Inside a robot's turret, seven electric leads come up through the base joint as a Ø28 bundle and must be held still, so that all their twist stays below. Origin on the joint's axis; x forward, y towards the far wall.
- The bundle rises at x 0, y −11. It is gripped at mid-height of this part by a rubber-lined loop clip, whose foot lies 16.8 from the bundle's axis; its M6 screw stands 23 to the side.
- Far wall: inner face at y 103.5, with two screws M5 from outside at x 15 and 31, in one level.
- A Ø16 welding lead rises between, at x 6, y 16, and leans away towards the far wall.
- Load: about 3 N m of twist from the leads and 50 N of pull along them, reversing with every swing.
- Volume: 200 a year.

The clip sits 115 mm from the only wall that offers screws, with a thick lead in between. A bent bracket would do, but its screws would need a flange and a nut. I cut a hook from 12 mm S235 plate instead and tap it on edge. M5 and M6 both leave at least 3 mm of steel between the thread and the plate's faces. The hook's slanted edge comes nearer to the M5 at x 15: 2.3 mm at the end of its thread and 1.6 at the end of the drilled hole, which is enough for so light a load. It is laser-cut, tapped, tumbled and zinc-plated.

The clip's face is at x 16.8, as the clip demands. From there the hook steps out to x 26 and passes the welding lead, whose side is at x 14, with 12 mm to spare. At the wall it widens to 29 for the two screws.

The narrowest part is about 13 wide at y 60. A pull of 50 N, 71 mm away, gives 50 × 71 / (13 × 12² / 6) = 11 MPa, and the twist adds 3,000 / (12 × 13² / 6) = 9, so the size follows from the threads and not from strength.

CAD program (CadQuery, mm):

```python
"""Clip holder."""

import math
import cadquery as cq


def rounds(*corners):
    """This gives the arcs that fillet a polygon's corners (u, v, r): start, middle, end."""
    arcs = []
    for a, b, c in zip(corners[-1:] + corners[:-1], corners, corners[1:] + corners[:1]):
        corner, r = cq.Vector(b[0], b[1]), b[2]
        back = (cq.Vector(a[0], a[1]) - corner).normalized()
        ahead = (cq.Vector(c[0], c[1]) - corner).normalized()
        half = back.getAngle(ahead) / 2
        reach = r / math.tan(half)
        middle = corner + (back + ahead).normalized() * (r / math.sin(half) - r)
        arcs.append([(p.x, p.y) for p in (corner + back * reach, middle, corner + ahead * reach)])
    return arcs


DRILL_POINT = 140
BUNDLE, SHEET, LINER, CLIP_SCREW = 28, 1, 1.8, 6  # a rubber-lined P-clip
CLIP_REACH = 9
BUNDLE_Y = -11
TURRET_WALL = 8
POST_Y = 112
INNER_WALL_Y = POST_Y - TURRET_WALL - 0.5
HOLDER_BOLTS = (15, 31)
HOLDER_SEAT = BUNDLE / 2 + LINER + SHEET
THICKNESS = 12
SCREW, SCREW_PITCH, SCREW_DEPTH = 5, 0.8, 13

CLIP_HOLDER = rounds(
    (HOLDER_SEAT, -43, 1),
    (30, -43, 3),
    (40, -10, 10),
    (40, 40, 10),
    (37, INNER_WALL_Y, 1),
    (8, INNER_WALL_Y, 1),
    (8, 94, 3),
    (26, 60, 10),
    (26, 6, 4),
    (HOLDER_SEAT, -4, 4),
)

outline = cq.Workplane("XY").moveTo(*CLIP_HOLDER[-1][2])
for start, middle, end in CLIP_HOLDER:
    outline = outline.lineTo(*start).threePointArc(middle, end)
piece = outline.close().extrude(THICKNESS)

# screws: tapped holes, with the core drilled three pitches deeper
core = (SCREW - SCREW_PITCH) / 2
deep = SCREW_DEPTH + 3 * SCREW_PITCH
tip = deep + core / math.tan(math.radians(DRILL_POINT / 2))
for x in HOLDER_BOLTS:
    screw = (
        cq.Workplane("XY", origin=(x, INNER_WALL_Y, THICKNESS / 2))
        .polyline([
            (0, 1),
            (SCREW / 2, 1),
            (SCREW / 2, -SCREW_DEPTH),
            (core, -SCREW_DEPTH),
            (core, -deep),
            (0, -tip),
        ])
        .close()
        .revolve(360, (0, 0), (0, 1))
    )
    piece = piece.cut(screw)

# clip screw: right through the foot
clip_screw = (
    cq.Workplane("YZ", origin=(HOLDER_SEAT - 1, 0, 0))
    .center(BUNDLE_Y - (BUNDLE / 2 + CLIP_REACH), THICKNESS / 2)
    .circle(CLIP_SCREW / 2)
    .extrude(20)
)

result = piece.cut(clip_screw)
```
